This is the last gear of the drive that tilts an inspection camera by 135° each way, and it has to give way when the lens is knocked. It sits on a hardened 10 mm trunnion which, measured from the camera's middle, has a shoulder at 32 mm, its end at 35.8 mm and a 3 mm wide corrugated spring ring between that must slip at 0.5 N m; a fixed bush ends at 31.8 mm, a cover lies at 36 mm, and trunnion and head float 0.15 mm to either side. A 40-tooth idler of module 0.5, toothed from 32.5 to 35.5 mm, runs 22 mm away, the cavity is 27 mm wide, and 150 are made a year.

The idler's distance gives 48 teeth and a tip diameter of 25 mm, 1 mm clear of the cavity on each side.

The wheel never sees more than the slip torque: 0.5 N m at 12 mm is 42 N, or about 42 / (3 × 0.5 × 0.4) = 70 MPa at a tooth's root. Brass is strong enough, and it turns and hobs quickly at this size. The bore is reamed to 10 mm, because its grip on the spring ring sets the torque at which it slips.

The hub needs the most care. It is 15 mm across and 3.8 mm long, so it covers the spring ring and stands out past the teeth on both sides, which cannot rub. Between bush and cover it has 0.4 mm of play in all. The head floats only 0.3 mm, so the head's own thrust faces meet first and the wheel takes no side load.

The part in FreeCAD (millimetres):

```python
"""Tilt wheel."""

import FreeCAD as App
import Part
from FreeCAD import Vector
from math import acos, cos, degrees, pi, radians, sin, tan

END_FLOAT = 0.2
BACKLASH = 0.06  # modules, off each tooth
CHEEK_X = (23.5, 32, 36)
TRUNNION_D = 10
TILT_CLUTCH_X = (32, 35)
TILT_MODULE, TILT_TEETH, TILT_GEAR_X = 0.5, (48, 40, 40, 32), (32.5, 35.5)  # wheel, two idlers, pinion
TILT_WHEEL_X = (TILT_CLUTCH_X[0], CHEEK_X[2] - END_FLOAT)  # the hub has more room than the head's float, so that the head's own faces take the thrust


def polar(r, angle, z=0):
    return Vector(r * cos(radians(angle)), r * sin(radians(angle)), z)


def flank(module, teeth, r):
    """Half the angle, in degrees, that a 20 degree involute tooth covers at radius r."""
    pitch_r, pressure = module * teeth / 2, radians(20)
    roll = acos(min(pitch_r * cos(pressure) / r, 1))
    return degrees((pi / 2 - BACKLASH) / teeth + tan(pressure) - pressure - tan(roll) + roll)


def gear_outline(module, teeth, z):
    tip, root = module * (teeth / 2 + 1), module * (teeth / 2 - 1.25)
    foot, edges = flank(module, teeth, root), []
    for k in range(teeth):
        at = 360 * k / teeth
        rise = [polar(r, at - flank(module, teeth, r), z) for r in (root, (root + tip) / 2, tip)]
        fall = [polar(r, at + flank(module, teeth, r), z) for r in (tip, (root + tip) / 2, root)]
        edges.append(Part.Arc(*rise).toShape())
        edges.append(Part.Arc(rise[-1], polar(tip, at, z), fall[0]).toShape())
        edges.append(Part.Arc(*fall).toShape())
        edges.append(Part.LineSegment(fall[-1], polar(root, at + 360 / teeth - foot, z)).toShape())
    return Part.Face(Part.Wire(edges))


def spun(corners):
    """Revolves an outline of (radius, z) about Z."""
    points = [Vector(r, 0, z) for r, z in corners]
    face = Part.Face(Part.makePolygon(points + points[:1]))
    return face.revolve(Vector(0, 0, 0), Vector(0, 0, 1), 360)


def bored(shape, d, span, edge=0.4):
    """A through bore along Z with a lead-in at each end."""
    (start, end), r = span, d / 2
    return shape.cut(spun([(0, start), (r + edge, start), (r, start + edge), (r, end - edge), (r + edge, end), (0, end)]))


def toothed(module, teeth, span):
    return gear_outline(module, teeth, span[0]).extrude(Vector(0, 0, span[1] - span[0]))


def tilt_gear(teeth, hub, span):
    """Its hub stands out past the teeth on both sides."""
    wheel = toothed(TILT_MODULE, teeth, TILT_GEAR_X)
    return wheel.fuse(Part.makeCylinder(hub / 2, span[1] - span[0], Vector(0, 0, span[0])))


gear = tilt_gear(TILT_TEETH[0], 15, TILT_WHEEL_X)
gear = bored(gear, TRUNNION_D, TILT_WHEEL_X, 0.3)

result = gear
Part.show(result)
```
